Along the front of a welding cart, an 8 mm deck plate meets a 32 mm steel tube, and the seam between them needs a smooth, rounded cover that neither sleeves nor cables catch on. Taking the tube's axis as datum, the deck's top is 16 mm above it and starts 13.9 mm behind it; a 32 mm post stands on the left end of the tube, and 811 mm to the right of the post's axis the tube begins to bend away. The deck ends at 775 mm. At 282 mm a second 32 mm post is welded under the tube, its front flush with the tube's. The cover sees spatter, leaning operators and dragged leads, and 200 are needed each year.

A thin strip wrapped over the tube does this, where the 8 mm deck itself, rolled over the tube, would stand 8 mm above it. I use 2 mm S235, laser cut and bent in a press brake, over a radius punch, to an inside radius of 16 mm, so that it lies on the tube.

From the quarter round, one leg runs back to 20 mm behind the tube's axis. It covers the seam and laps the deck by 20 − 13.9 = 6.1 mm, enough for a weld along its edge. The other leg hangs straight down to 20 mm below the axis, so its cut edge faces the floor and not the operator. At 282 mm it also lies against the lower post, whose weld must first be ground flush at the front.

The strip is 758 mm long. It starts 17 mm from the post's axis, 1 mm clear of the post, and ends flush with the deck at 775 mm. A strip that ended at 760 mm would leave the last 15 mm of the seam open for a sleeve or cable to catch in. Its end is still 36 mm before the tube's bend, so it needs only one straight bend.

The model, in build123d:

```python
"""Deck edge."""

from build123d import *

TUBE_D = 32
SHEET_RIGHT = 775  # the deck's right end, with which the strip ends
NOTCH = 34
EDGE_T, EDGE_DROP, DECK_EDGE_LAP = 2, 20, 20
TUBE_R = TUBE_D / 2
lap = DECK_EDGE_LAP

r, corner = TUBE_R + EDGE_T, (Align.MIN, Align.MAX)
with BuildPart() as strip:
    with BuildSketch(Plane.YZ.offset(NOTCH / 2)):
        with Locations((-r, r)):
            RectangleRounded(4 * r, 4 * r, r, align=corner)
        offset(amount=-EDGE_T, mode=Mode.SUBTRACT)
        with Locations((-r, r)):
            Rectangle(r + lap, r + EDGE_DROP, align=corner, mode=Mode.INTERSECT)
    extrude(amount=SHEET_RIGHT - NOTCH / 2)

result = strip.part
```
